The frame is the body of a child's hand-worked gripper: the palm pushes up on its bottom edge while a slider inside it is pulled down with up to 50 N, which loads two jaw pivots with 25 N each. From the middle of the bottom edge, the slider (48.5 wide, 43.5 tall, 4 mm corners) stops with its top at z = 71.7 and travels 11 mm down; pivot pins, 7.7 mm over their corners, sit at x = ±26, z = 80.2, and drive pins of the same size pass through on a 15 mm radius about them, from 43° above the inboard horizontal to 0.5° below. Two keys, 2 mm thick with upright necks 12 mm wide, press in at x = ±28.9, z = 43.5; a rubber band 1.4 mm wide pulls up at x = ±33.7, z = 28.2; the pivot pins' heads stand 4.3 mm apart over the frame and a 2 mm jaw; and we need 20,000 a year.

The pins leave 2.3 mm for the frame, so it is 2 mm plywood with 0.3 mm of end play, laser-cut in one outline.

The opening is 50 × 60.5 mm. That gives the slider 0.75 mm each side and leaves 6 mm below it at full stroke. Its top edge is the slider's stop.

The palm bar is 11.2 mm deep: 50 × 50 / 8 / 41.8 = 7.5 MPa at a hard pull. The face grain runs up the rails, so the core ply carries about 22 MPa there. In return the grain also runs along the slim hook fingers that keep the bands in.

The band notches are 2.7 mm wide and open to the side at their lower end, so the upward pull seats the band. They narrow each rail to 6.7 mm, which still sees only 25 / 13.4 = 1.9 MPa in direct compression.

The curved slots are 9 mm wide and run 3° past the closed position, so the drive pins never touch them. Pivot holes are 8 mm. The key slots are 11.9 mm long, a press of 0.1 mm.

CAD program (build123d, mm):

```python
"""Frame."""

from build123d import *

sheet = 2  # as gauged: sheets are graded into lots within 0.03, and every slit, slot and grip follows the lot's thickness
press = 0.1  # of a key's necks in their slots; it stops rattle, while shoulders and barbs bear the load
small_radius = 0.5
pin_hole = 8
pivot_x, pivot_z = 26, 80.2
crank = 15  # from a jaw's pivot to its drive pin
open_angle = 43
frame_width, frame_height, frame_radius = 72, 103, 3.5
opening_width, opening_height, opening_radius = 50, 60.5, 4
palm_bar = 11.2
arc_slot_width = 9
arc_slot_overrun = 3.5  # degrees below the pivot
notch_x, notch_width = 31.7, 2.7
notch_bottom, notch_top = 20.3, 28.2
finger_tip_x, finger_tip_z, finger_tip_radius = 36.3, 23, 0.9
finger_bulge_x, finger_bulge_z, finger_root_z = 38.2, 28.5, 33.5
hook_back_radius = 10
key_x, key_z = 28.9, 43.5
frame_neck = 12


def outline(corners):
    """A face through corners (x, y, radius), each rounded by its radius."""
    with BuildSketch() as shape:
        with BuildLine():
            Polyline([(x, y) for x, y, _ in corners], close=True)
        make_face()
        for x, y, radius in corners:
            if radius:
                fillet(shape.vertices().sort_by_distance((x, y, 0))[0], radius)
    return shape.sketch


def symmetric(corners):
    """The corners of a right half, followed by those of the left half."""
    return corners + [(-x, y, radius) for x, y, radius in reversed(corners)]


side = frame_width / 2
finger_x = notch_x + notch_width
edge = outline(symmetric([
    (side, 0, frame_radius),
    (side, notch_bottom, 0),
    (notch_x, notch_bottom, small_radius),
    (notch_x, notch_top, small_radius),
    (finger_x, notch_top, small_radius),
    (finger_x, finger_tip_z, finger_tip_radius),
    (finger_tip_x, finger_tip_z, finger_tip_radius),
    (finger_bulge_x, finger_bulge_z, hook_back_radius),
    (side, finger_root_z, small_radius),
    (side, frame_height, frame_radius),
]))
with BuildPart() as frame:
    extrude(edge, amount=sheet)
    with BuildSketch():
        with Locations((0, palm_bar + opening_height / 2)):
            RectangleRounded(opening_width, opening_height, opening_radius)
        with Locations((pivot_x, pivot_z)):
            Circle(pin_hole / 2)
        with Locations((key_x, key_z)):
            Rectangle(sheet, frame_neck - press)
        with BuildLine(mode=Mode.PRIVATE):  # the drive pin's way
            way = CenterArc((pivot_x, pivot_z), crank, 180 - open_angle, open_angle + arc_slot_overrun)
        SlotArc(way, arc_slot_width)
        mirror(about=Plane.YZ)
    extrude(amount=sheet, mode=Mode.SUBTRACT)

result = frame.part
```
